A robot's head stands on its neck drive, and this piece lifts it 51 mm, from the drive's output face to the underside of the neck bracket. Below, the output has an 11.96 mm spigot 2 mm high and four M3 threads on a 22 mm circle, at 45 degrees to x and y, for 8 mm screws of which 5 mm must engage; above, the bracket has a 43.96 mm spigot 2 mm deep and M3 screws at x = ±12, y = ±23 mm from the axis, reaching 7 mm down. Two thin leads run up the middle, a fixed collar with a 63 mm opening surrounds it, and the drives put up to 20 N m on it, turning or nodding. One goes in each of 100 robots a year.

The bracket's screws lie 26 mm from the axis and the collar ends at 31.5 mm, so a tube fits between them. With 60 mm outside and a 44 mm bore, the screws enter the middle of an 8 mm wall, with 2.5 mm of metal on each side of the thread, and the collar stays 1.5 mm away. The bore also centres the bracket's spigot.

The floor is 3 mm thick, which leaves the 8 mm screws their 5 mm in the output. When 20 N m turns the post, each of the four carries 20 / (4 x 0.011) = 455 N sideways. When 20 N m nods it, the screws lie 7.78 mm to either side of the middle, and two of them are pulled with about 20 / (4 x 0.00778) = 643 N each. The open bore lets a key reach them from above. A 12 mm hole in the floor fits the drive's spigot and passes the leads.

All of it but eight holes is round, so I turn it from 6061 bar and drill and tap it afterwards. At this size the stress is low, and a stronger alloy would gain nothing.

The part in FreeCAD (millimetres):

```python
"""Neck post, about the neck's axis. The drive's output face lies at z = 547, the underside of the neck bracket at z = 598."""

import math
import FreeCAD as App
import Part
from FreeCAD import Vector

METRIC = {3: (0.5, 3.4)}
LEAD_IN = 0.4

DECK_Z = 540
FACE = 6 + 1
OUTPUT_CIRCLE = 22
NECK_TOP, NECK_D = 598, 60


def sin(angle):
    return math.sin(math.radians(angle))


def cos(angle):
    return math.cos(math.radians(angle))


def polar(radius, angle, about=(0, 0)):
    return about[0] + radius * cos(angle), about[1] + radius * sin(angle)


def circle_of(count, diameter, start=0, about=(0, 0)):
    return [polar(diameter / 2, start + 360 * k / count, about) for k in range(count)]


def grid(us, vs):
    return [(u, v) for u in us for v in vs]


def broken(section):
    """A section whose corners (r, z, c) are chamfered by c."""
    out = []
    for k, corner in enumerate(section):
        if len(corner) < 3:
            out.append(corner)
            continue
        for other in (section[k - 1], section[(k + 1) % len(section)]):
            share = corner[2] / math.dist(corner[:2], other[:2])
            out.append(tuple(corner[i] + (other[i] - corner[i]) * share for i in (0, 1)))
    return out


def turned(section):
    """Revolves a section of (radius, z) or (radius, z, chamfer) about z."""
    points = [Vector(r, 0, z) for r, z in broken(section)]
    face = Part.Face(Part.makePolygon(points + points[:1]))
    return face.revolve(Vector(0, 0, 0), Vector(0, 0, 1), 360)


def holes(points, diameter, top, bottom):
    return [Part.makeCylinder(diameter / 2, top - bottom, Vector(x, y, bottom)) for x, y in points]


OUTPUT_Z = DECK_Z + FACE
POST_SCREWS = grid((-12, 12), (-23, 23))
POST_SECTION = [(6, OUTPUT_Z, LEAD_IN), (NECK_D / 2, OUTPUT_Z, 1), (NECK_D / 2, NECK_TOP, LEAD_IN), (22, NECK_TOP, LEAD_IN),
                (22, OUTPUT_Z + 3), (6, OUTPUT_Z + 3)]

pitch, clearance = METRIC[3]
thread_end = NECK_TOP + 3 - (10 + 2 * pitch)

part = turned(POST_SECTION)
part = part.cut(holes(circle_of(4, OUTPUT_CIRCLE, 180 / 4), clearance, OUTPUT_Z + 3, OUTPUT_Z))
part = part.cut(holes(POST_SCREWS, 3, NECK_TOP, thread_end))
part = part.cut(holes(POST_SCREWS, 3 - pitch, thread_end, thread_end - 2 * pitch))

result = part
Part.show(result)
```
